Two shoulder-pad halves are drawn together over the breastbone by a 3 mm lace, and this piece gives each half its row of eyes. It lies behind a flat 3 mm shell. Measure x from the shoulder's centre towards the breastbone and y up from the shell's hem.

The shell offers 4 mm rivets at (138, 106) and (135, 21), and its edge runs at x = 152 to 158. A strap stud slides behind the shell at y = 40, from x = 120 to 135, through a 7 mm hole at the inner end, and its head needs free room. The two halves meet along a line from x = 172 at y = 18 to x = 183 at y = 118. Ten are needed a year, for right and left sides.

One flat piece can serve both sides if it works either face up, so it has only plain through-holes and no bends. I laser-cut it from 3 mm polypropylene, which is tough enough for lacing and needs no tool.

Four 5.5 mm eyes take the 3 mm lace with room to thread it. They stand at 23 mm spacing from y = 23 to 92, their centres 7 to 9 mm beyond the shell's edge, so the lace never has to pass through the shell. Two 4.2 mm holes match the rivets.

A 10 mm wide notch comes in from the outer edge at y = 40 and reaches x = 140, past the far side of the stud's entry hole. The inner edge slants roughly with the line where the halves meet. Its bottom corner has a 16 mm radius, because a square corner at x = 171 would just cross that line.

The model, in build123d:

```python
"""Lace strip."""

from build123d import *

SHELL_T = 3
RIVET_HOLE = 4.2
LACE_RIVETS = [(138, 106), (135, 21)]
BUCKLE_S = 40
KEYHOLE_X = 135
KEYHOLE_D = 7
LACE_STRIP = [(127, 7, 4), (171, 2, 16), (176, 118, 16), (127, 118, 4)]
LACE_D, LACE_HOLES = 5.5, [(166 - k, 92 - 23 * k) for k in range(4)]


def face_up(face):
    return face if face.normal_at().Z > 0 else -face


def outline(corners):
    """A face through corners (x, y) or (x, y, radius)."""
    with BuildSketch() as flat:
        Polygon(*[c[:2] for c in corners], align=None)
        for c in corners:
            if len(c) > 2 and c[2]:
                fillet(flat.vertices().sort_by_distance(c[:2])[0], c[2])
    return face_up(flat.face())


def lace_strip_blank():
    face = outline(LACE_STRIP)
    with BuildSketch() as blank:
        add(face)
        with Locations(*LACE_HOLES):
            Circle(LACE_D / 2, mode=Mode.SUBTRACT)
        with Locations(*LACE_RIVETS):
            Circle(RIVET_HOLE / 2, mode=Mode.SUBTRACT)
        with Locations((KEYHOLE_X - 8, BUCKLE_S)):
            SlotCenterToCenter(16, KEYHOLE_D + 3, mode=Mode.SUBTRACT)  # room for the stud's head
    return blank.face()


blank = lace_strip_blank()
thickness = SHELL_T

with BuildPart() as piece:
    extrude(blank, thickness, dir=(0, 0, 1))

result = piece.part
```
